We need 12,000 rotor cores a year for a 100 W, two-pole induction motor that drives a coolant pump at 3,400 rpm on 60 Hz. The core carries the field and passes the torque to the shaft, at most 1.7 N·m when starting. Heights start at the shaft's 20 mm collar, on which the core's lower end rests.

- **Shaft:** seat 16.025 mm across, from 0 to 35 mm.
- **Stator:** 54 mm bore over the same 35 mm, with 24 slots open to the gap. Keep 0.3 mm of air all round.
- **Cage:** aluminium A380, die cast through the core. It has 18 bars of about 35 mm² each, joined at both ends by rings that reach from 11 to 26 mm radius.

The motor room is dry. Shaft and bearings are fitted after the cage is cast.

Slip makes the field alternate in the rotor as well, so the core is stacked from 0.5 mm stamped laminations of electrical steel, interlocked.

The 18 slots are deep and tapered, from 14.6 to 25.8 mm radius. That gives each bar its 35 mm² and leaves parallel teeth about 3.6 mm wide. A 0.9 mm bridge closes each slot outside; without it, molten aluminium would run out at the gap face. Over the stack's height the slots twist by 15°, one stator slot, so each bar crosses a mouth gradually, which smooths the torque.

The bore is ground to 16 mm after casting. The outside is ground to 53.4 mm only on the shaft, true to the bearing seats, which keeps the gap even.

A 0.025 mm press fit needs no key: at a friction of 0.1, the starting torque asks for only 1,700/(0.1 × 8 × π × 16 × 35) = 1.2 MPa of contact pressure.

The part in FreeCAD (millimetres):

```python
"""Rotor core."""

import FreeCAD as App
import Part
from FreeCAD import Vector

STATOR_BORE = 54
STACK_H = 35
AIR_GAP = 0.3
BARS = 18
BAR_R = (15.5, 23.5)
BAR_W = (1.8, 4.6)
SKEW = 15
ROTOR_SEAT_D = 16


def rotor_bars():
    (foot, head), (narrow, wide) = BAR_R, (w / 2 for w in BAR_W)
    outer = Part.Arc(Vector(head, -wide, 0), Vector(head + wide, 0, 0), Vector(head, wide, 0))
    inner = Part.Arc(Vector(foot, narrow, 0), Vector(foot - narrow, 0, 0), Vector(foot, -narrow, 0))
    section = Part.Wire([
        outer.toShape(),
        Part.LineSegment(Vector(head, wide, 0), Vector(foot, narrow, 0)).toShape(),
        inner.toShape(),
        Part.LineSegment(Vector(foot, -narrow, 0), Vector(head, -wide, 0)).toShape(),
    ])
    spine = Part.Wire([Part.makeLine(Vector(0, 0, 0), Vector(0, 0, STACK_H))])
    helix = Part.makeHelix(STACK_H * 360 / SKEW, STACK_H, 1)
    sweep = Part.BRepOffsetAPI.MakePipeShell(spine)
    sweep.setAuxiliarySpine(helix, True, 0)
    sweep.add(section)
    sweep.build()
    sweep.makeSolid()
    bar = sweep.shape()
    return [bar.rotated(Vector(0, 0, 0), Vector(0, 0, 1), 360 / BARS * k) for k in range(BARS)]


stock = 0

part = Part.makeCylinder(STATOR_BORE / 2 - AIR_GAP + stock, STACK_H)
part = part.cut(Part.makeCylinder(ROTOR_SEAT_D / 2 - stock, STACK_H))
part = part.cut(rotor_bars())

result = part
Part.show(result)
```
